This part carries the screen head of a delivery robot on top of its column. Take as datum the point midway between two uprights, level with their top ends, on their front plane. The uprights are 20 mm wide, centred 90 mm to each side, with M5 threads in their front faces 15 and 42 mm below the datum. The head's flat back leans back 30 degrees from upright; its middle lies 16 mm above the datum and 1 mm behind it. The back has screw holes for M4 at 85 mm to each side, 12 and 44 mm up the slope from that middle, and a cable opening of 40 × 52 mm, centred 46 mm to one side and 32 mm down the slope. A hard push on the screen's upper edge gives 10 N m at the uprights' tops. Covers leave 115 mm to each side. 1,200 a year, indoors.

Two flat faces at 30 degrees to each other suggest one bent sheet: an upright part on the uprights and a leaning part behind the head. It is 200 mm wide, which covers both screw patterns.

The cables need the middle. A window 140 mm wide, open at the bottom, leaves two legs of 30 mm joined by a band behind the head's upper half. The push bends these legs where the uprights end: 60 × 3²/6 = 90 mm³, so 10 N m gives 111 MPa in 3 mm S235, under half its yield of 235. In 2 mm sheet it would be 250 MPa, beyond yield.

The lower holes are 6.6 mm for M5 screws, so the head can be squared to the column before tightening. The upper four are 5.4 mm, for M4 clinch nuts, since the head is screwed on from inside its shell.

Laser cutting and one bend make it without special tools. Zinc plating follows.

The model, in build123d:

```python
"""Head bracket. Its x runs toward the robot's back (the robot's y in the names below) and its z up from the floor, so the brief's datum is at (-202, 0, 1070)."""

import math
from build123d import *

UPRIGHT = (20, 40)
UPRIGHT_X = 90
UPRIGHT_Y = -182
UPRIGHT_FRONT = UPRIGHT_Y - UPRIGHT[1] / 2
NECK_SCREWS_Z = (1028, 1055)
HEAD_LEAN = 30
HEAD_Y = -201
HEAD_Z = 1086
NECK_X = 85
NECK_Y = (12, 44)
NECK_T = 3
NECK_WINDOW = 140
CLEAR = {3: 3.4, 4: 4.5, 5: 5.5, 6: 6.6, 10: 11}
CLINCH_HOLE = {3: 4.2, 4: 5.4, 5: 6.4}
SIDES = (-1, 1)
HEAD_AT = Pos(0, HEAD_Y, HEAD_Z) * Rot(90 - HEAD_LEAN, 0, 0)


def facing(y):
    """The upright plane at y, with z up and its normal toward -y."""
    return Plane.XZ.offset(-y)


def pair(x, *ys):
    return [(s * x, y) for y in ys for s in SIDES]


def holes(plane, points, d, reach=6):
    """Holes that reach so far to each side of the plane."""
    with Locations(plane), Locations(*points):
        Cylinder(d / 2, 2 * reach, mode=Mode.SUBTRACT)


def outline(points, plane=Plane.XY):
    return plane * Face(Wire.make_polygon(points))


def folded(path, t, y0, y1):
    """Sheet from y0 to y1 whose middle follows the path (x, z), bent to an inside radius of one thickness."""
    spots = [Vector(*p) for p in path]
    ways = [(b - a).normalized() for a, b in zip(spots, spots[1:])]
    turns = list(zip([ways[0], *ways], [*ways, ways[-1]]))
    out = [Vector(0, 0, 1).cross(a + b) * (t / 2 / (1 + a.dot(b))) for a, b in turns]
    face = outline([p + n for p, n in zip(spots, out)] + [p - n for p, n in zip(spots, out)][::-1])
    for p, n, (a, b) in list(zip(spots, out, turns))[1:-1]:
        inward = n if a.cross(b).Z > 0 else -n
        for corner, r in ((p + inward, t), (p - inward, 2 * t)):
            face = face.fillet_2d(r, [face.vertices().sort_by_distance(corner)[0]])
    return extrude(facing(y0) * face, y1 - y0, dir=(0, 1, 0))


def side_view(place, v, back):
    """(y, z) of the point that lies v up a leaning face and so far behind it."""
    spot = (place * Pos(0, v, -back)).position
    return spot.Y, spot.Z


ALONG_Y = Rot(0, 0, 90)  # places a bracket whose section is drawn as seen from the side

leg = UPRIGHT_FRONT - NECK_T / 2
knee = (leg - side_view(HEAD_AT, 0, NECK_T / 2)[0]) / math.sin(math.radians(HEAD_LEAN))
head = Plane(ALONG_Y.inverse() * HEAD_AT)
with BuildPart() as bracket:
    folded([(leg, NECK_SCREWS_Z[0] - 10), side_view(HEAD_AT, knee, NECK_T / 2), side_view(HEAD_AT, NECK_Y[1] + 10, NECK_T / 2)], NECK_T, -100, 100)
    with BuildSketch(head):
        with Locations((0, -40)):
            RectangleRounded(NECK_WINDOW, 100, 4)
    extrude(amount=-60, mode=Mode.SUBTRACT)
    holes(head, pair(NECK_X, *NECK_Y), CLINCH_HOLE[4])
    holes(Plane.YZ.offset(leg), pair(UPRIGHT_X, *NECK_SCREWS_Z), CLEAR[6])

result = bracket.part
```
